Design the piece that closes a drone's nose and holds its airspeed probe. Datum: the front end of the body shells, on the body's axis. A fixed lower shell and a removable upper one meet at mid-height and form an opening there 12 mm across outside, with walls of 0.75 mm. The upper one has a skirt that laps over the lower one outside, down to 5 mm below mid-height; across the skirt the front end is 15 mm wide. Inside they widen steadily; 15 mm further back there is room for about 15 mm each side and above, and 17 mm below.

The probe is a 4 mm tube along the axis. It reaches 52 mm ahead of the datum and 44 mm behind, and goes in from behind, since its last 10 mm are 7 mm thick. It must point within 1° of the axis. Air loads are well under 1 N. Outdoor use in dry weather; 20 a year.

Nothing here is loaded, but the inner shape follows two curved shells and the bore must be straight. Printing in PA12 gives both without tooling.

The body is a plug that fills the first 15 mm of the shells, less a 0.1 mm bond line. It widens towards the back, so it can't pull out forwards once the shells are closed round it. Only the lower shell is glued to it, since the upper one must come off. In front a 5 mm cone begins at 19 mm diameter. One of 14 mm would cover the 12 mm end of the shells but not the upper one's skirt: the skirt's lower corners lie 9 mm from the axis, so its cut edges would stand out by up to 2 mm. The wider cone reaches 0.5 mm past those corners. Above and below it leaves a lip of 3.5 mm round the shells' end, but they widen to the same size within 6 mm. It tapers to 6 mm round the probe.

The bore is 4.2 mm and runs through cone and plug, 20 mm in all. With 0.2 mm of play over that length the tube can tilt by 0.6° at most in the cap, and adhesive then fixes it. The cap can tilt about 0.6° more in its own bond line, 1.2° together and past the 1° allowed, so the probe must be held true to the body's axis while the cap's adhesive sets.

The part in CadQuery (millimetres):

```python
"""Nose cap. Its origin is the front end of the body shells, on the axis; Y points aft and Z up.

The body's table has its own zero, 970 behind that end; its chord plane is the mid-height where the shells meet."""

import math
import cadquery as cq

GLUE = 0.1  # bond line under formed skins
BODY_ROWS = [  # y, half width, height of the upper half, height of the pod on it, half width of the pod, depth of the lower half
    (-970, 6, 6, 0, 6, 6), (-945, 22, 22, 0, 20, 26), (-900, 46, 43, 0, 40, 52), (-850, 68, 59, 0, 60, 69),
    (-790, 88, 70, 0, 80, 81), (-730, 101, 73, 2, 90, 84), (-660, 109, 66, 10, 96, 74), (-590, 121, 55, 21, 96, 60),
    (-530, 136, 48, 26, 88, 54), (-480, 152, 48, 16, 76, 54), (-420, 175, 53, 1, 66, 57), (-350, 209, 56, 0, 60, 61),
    (-285, 251, 57, 0, 60, 63), (-216, 302, 57, 0, 60, 63), (-170, 341, 56, 0, 60, 63), (-110, 405, 55, 0, 60, 62), (-22, 530, 54, 0, 60, 60)]
NOSE_Y, FORK_Y = BODY_ROWS[0][0], BODY_ROWS[-1][0]
SHELL = 0.75
CHINE = 5  # each half ellipse starts at this angle, which gives its rim draft
PITOT_D = 4
CONE_D = 19  # covers the front edge of the upper shell's skirt, whose corners lie 9 from the axis


def sin(a):
    return math.sin(math.radians(a))


def cos(a):
    return math.cos(math.radians(a))


def faired(rows, s):
    """The row at station s, on smooth curves through the given rows."""
    k = min(max(sum(r[0] <= s for r in rows) - 1, 0), len(rows) - 2)
    rate = lambda i: [(b - a) / (rows[i + 1][0] - rows[i][0]) for a, b in zip(rows[i], rows[i + 1])]
    slope = lambda i: [2 * p * q / (p + q) if p * q > 0 else 0 for p, q in zip(rate(max(i - 1, 0)), rate(min(i, len(rows) - 2)))]
    h = rows[k + 1][0] - rows[k][0]
    t = (s - rows[k][0]) / h
    return [(1 + 2 * t) * (1 - t) ** 2 * a + t * (1 - t) ** 2 * h * p + t * t * (3 - 2 * t) * b + t * t * (t - 1) * h * q
            for a, b, p, q in zip(rows[k], rows[k + 1], slope(k), slope(k + 1))]


def body_height(x, y, side):
    """Height of the body's outside over (side 1) or under (side -1) the chord plane."""
    _, half, high, pod, pod_half, deep = faired(BODY_ROWS, y)
    arc = (math.sqrt(1 - (x / half * cos(CHINE)) ** 2) - sin(CHINE)) / (1 - sin(CHINE))
    return high * arc + pod * max(1 - (x / pod_half) ** 2, 0) ** 1.5 if side > 0 else deep * arc


def body_line(y, side):
    half = faired(BODY_ROWS, y)[1]
    across = [-half * cos(CHINE + (180 - 2 * CHINE) * k / 24) / cos(CHINE) for k in range(25)]
    return [(x, body_height(x, y, side)) for x in across]


def inset(y, side, depth):
    """The points of the body's section at station y, moved in by depth square to the surface."""
    here, before, after, points = body_line(y, side), body_line(y - 0.5, side), body_line(y + 0.5, side), []
    for k, (u, z) in enumerate(here):
        a, b = here[max(k - 1, 0)], here[min(k + 1, len(here) - 1)]
        du, dz = ((q - p) / math.dist(a, b) for p, q in zip(a, b))
        slope = abs((after[k][1] - before[k][1]) * du - (after[k][0] - before[k][0]) * dz)
        step = depth * min(math.hypot(1, slope), 3)
        if abs(dz) > 0.25 and step * du > 0.4 * z - 1e-6:  # near the rim it moves in sideways
            points.append((u + (step - 0.4 * z * du) / dz, round(0.6 * z, 6)))
        else:
            points.append((u + step * dz, z - step * du))
    return [(u, side * z) for u, z in points]


def curve(points, y):
    return cq.Edge.makeSpline([cq.Vector(x, y, z) for x, z in points], parameters=list(range(len(points))))


def full_section(y, depth):
    """The whole section, upper and lower half, at a depth under the surface."""
    a, b = inset(y, 1, depth), inset(y, -1, depth)
    a[0] = b[0] = (max(a[0][0], b[0][0]), 0)
    a[-1] = b[-1] = (min(a[-1][0], b[-1][0]), 0)
    return cq.Wire.assembleEdges([curve(a, y), curve(b[::-1], y)])


BODY_STATIONS = [NOSE_Y + (FORK_Y - NOSE_Y) * k / 36 for k in range(37)]


def body_room():
    """All that lies inside the shells and their bond line."""
    return cq.Solid.makeLoft([full_section(y, SHELL + GLUE) for y in BODY_STATIONS])


cone = cq.Solid.makeCone(CONE_D / 2, PITOT_D / 2 + 1, 5, pnt=cq.Vector(0, 0, 0), dir=cq.Vector(0, -1, 0))
bore = cq.Workplane("XZ").circle(PITOT_D / 2 + 0.1).extrude(30, both=True)

result = (
    cq.Workplane(obj=body_room())
    .translate((0, -NOSE_Y, 0))
    .intersect(cq.Workplane("XY").box(100, 30, 100))
    .union(cq.Workplane(obj=cone))
    .cut(bore)
)
```
